This arm carries one motor of a four-rotor drone. Measured outward from the fuselage's middle, two clamps with 25 mm bores, each 8 mm wide, hold it at 36 and 72 mm, and the motor's axis stands at 512 mm on two more 8 mm saddles, 16 mm to each side. A glued-in sleeve, 21.8 mm outside and 19 mm inside, backs its wall under both clamps, from 30 to 90 mm. An opposite arm lies on the same line, and the motor's cables need at least 50 mm between the two inner ends. Three 3.5 mm cables run inside and come out at the side, 34 mm inboard of the motor, through a grommet for a 14 mm hole. M3 screws with 3 mm tips set its angle, sideways at 54 mm and 4 mm below the axis, and from above at the motor; a 2.9 mm screw enters from below at 550 mm. The motor lifts with up to 120 N and must stand upright. Make 200 a year.

Bending at the outer clamp sets the section. Its face lies at 76 mm, so the moment is 120 N x 436 mm = 52 N m. A 25 x 1.5 mm tube in 6061-T6 has a section modulus of 614 mm³ and sees 85 MPa, about a third of its yield. The 22 mm bore takes the sleeve, whose 19 mm bore passes the three cables with room to spare.

I saw it from stock tube to 532 mm and anodise it black. It starts 26 mm from the middle, which leaves 52 mm for the cables.

The large 14 mm port lies in one side, close to the motor, where thrust bends the tube by only about 4 N m. The 3.1 mm holes for the root screw are near the neutral axis. All holes are drilled in one jig, because the angle between the root's and the motor's holes decides whether the motor stands upright.

CAD program (build123d, mm):

```python
"""Boom. It runs outward along x from its inner end, which lies 26 mm from the fuselage's middle; z points up."""

from functools import cache
from build123d import *

UP = (Align.CENTER, Align.CENTER, Align.MIN)
DOWN = (Align.CENTER, Align.CENTER, Align.MAX)
ROTOR_X = 512
BOOM_D, BOOM_WALL, BOOM_ROOT_X, BOOM_TIP = 25, 1.5, 26, 46
BOOM_L = ROTOR_X - BOOM_ROOT_X + BOOM_TIP
BOOM_PORT, BOOM_PORT_X = 14, -34  # the phase leads leave the boom at its side
POD_FLOOR_SCREWS = ((-70, 33), (-70, -33), (38, 0))  # the third also pins the boom
KEY_HOLE = 3.1  # takes the tip of a screw that clocks a boom
ROOT_KEY_X = 54
ROOT_KEY_Z = -4
BOOM_AXIS = BOOM_L - BOOM_TIP  # from the root to the rotor
ROOT_KEY, BOOM_PIN, BOOM_PORT_AT = ROOT_KEY_X - BOOM_ROOT_X, BOOM_AXIS + POD_FLOOR_SCREWS[2][0], BOOM_AXIS + BOOM_PORT_X


@cache
def make_boom():
    with BuildPart() as boom:
        with BuildSketch(Plane.YZ):
            Circle(BOOM_D / 2)
            Circle(BOOM_D / 2 - BOOM_WALL, mode=Mode.SUBTRACT)
        extrude(amount=BOOM_L)
        for x, way in ((BOOM_AXIS, UP), (BOOM_PIN, DOWN)):
            with Locations((x, 0, 0)):
                Cylinder(KEY_HOLE / 2, BOOM_D, align=way, mode=Mode.SUBTRACT)
        with Locations(Pos(ROOT_KEY, 0, ROOT_KEY_Z) * Rot(90, 0, 0)):
            Cylinder(KEY_HOLE / 2, 2 * BOOM_D, mode=Mode.SUBTRACT)
        with Locations(Pos(BOOM_PORT_AT, 0, 0) * Rot(-90, 0, 0)):
            Cylinder(BOOM_PORT / 2, BOOM_D, align=UP, mode=Mode.SUBTRACT)
    return boom.part


result = make_boom()
```
